We need 20,000 shafts a year for a small stepper motor. Positions are from the mounting face, positive toward the customer's side. The output end is 4 mm in diameter and reaches +10 mm. Bearings with 4 mm bores sit from −0.3 to −4.3 mm and from −34.7 to −38.7 mm. Between them, from −6.6 to −32.4 mm, come four toothed steel cores with 4.03 mm bores and two axially magnetised rings, whose flux must not leak along the shaft. An encoder hub with a 4 mm bore slides on from the rear and sits between −43.9 and −51 mm. The tip takes 20 N sideways and 2 N inward, the torque is 20 mN m, and the air gap round the cores is only 0.075 mm.

Leakage rules out ordinary steel, so the shaft is 303 stainless, practically non-magnetic and easy to turn. The side load bends it most at the front bearing: 20 N × 12.3 mm = 246 N mm, or 39 MPa in a 4 mm section.

Small steps in diameter keep the pressing distances short. The tail is 3.99 mm, so hub and rear bearing pass freely. The journals are 4.004 mm, a light press in the bearings. The core seat is 4.05 mm, 0.02 mm tight in the cores, with 0.2 mm ramps at both ends so that cores can start from either side.

The bar is faced and chamfered 0.3 mm, then all the diameters are plunge-ground centreless in one go. That keeps seat and journals on one axis, which the air gap needs. The shaft is 61.5 mm long and ends 0.5 mm behind the hub.

CAD program (CadQuery, mm):

```python
"""Shaft. z = 0 in the plane of the mounting face. The cores are pressed on the seat between the two journals."""

import cadquery as cq

PILOT_H = 1.5
SHAFT_D, SHAFT_OUT = 4, 10
SHEET = 0.36
CORE_SHEETS = 16
CORE_L = CORE_SHEETS * SHEET
SEAT_D = 4.05
MAGNET_T = 1.4
ROTOR_L = 4 * CORE_L + 2 * MAGNET_T
SPACER_L = 2.3
SHAFT_L, TAIL_D, TAIL_L = 61.5, 3.99, 12  # the tail takes the disc hub
JOURNAL_D = SHAFT_D + 0.004  # k5 under the inner rings
SHAFT_CHAMFER = 0.3
BEARING_W = 4
CLIP_SUNK, CLIP_T = 0.8, 0.8
FRONT_SHIM_T = 0.2  # keeps the retaining ring's lugs off the turning inner ring
CLIP_FACE = PILOT_H - CLIP_SUNK
FRONT_BEARING = CLIP_FACE - CLIP_T - FRONT_SHIM_T - BEARING_W
ROTOR_FRONT = FRONT_BEARING - SPACER_L
ROTOR_REAR = ROTOR_FRONT - ROTOR_L

end, ramp = SHAFT_OUT - SHAFT_L, 0.2
steps = [(0, end), (TAIL_D, end), (TAIL_D, end + TAIL_L), (JOURNAL_D, end + TAIL_L + ramp),
         (JOURNAL_D, ROTOR_REAR), (SEAT_D, ROTOR_REAR + ramp), (SEAT_D, ROTOR_FRONT - ramp), (JOURNAL_D, ROTOR_FRONT),
         (JOURNAL_D, 0), (SHAFT_D, ramp), (SHAFT_D, SHAFT_OUT), (0, SHAFT_OUT)]
shaft = (
    cq.Workplane("XZ")
    .polyline([(d / 2, z) for d, z in steps])
    .close()
    .revolve(360, (0, 0, 0), (0, 1, 0))
    .faces("<Z or >Z")
    .edges()
    .chamfer(SHAFT_CHAMFER)
)

result = shaft
```
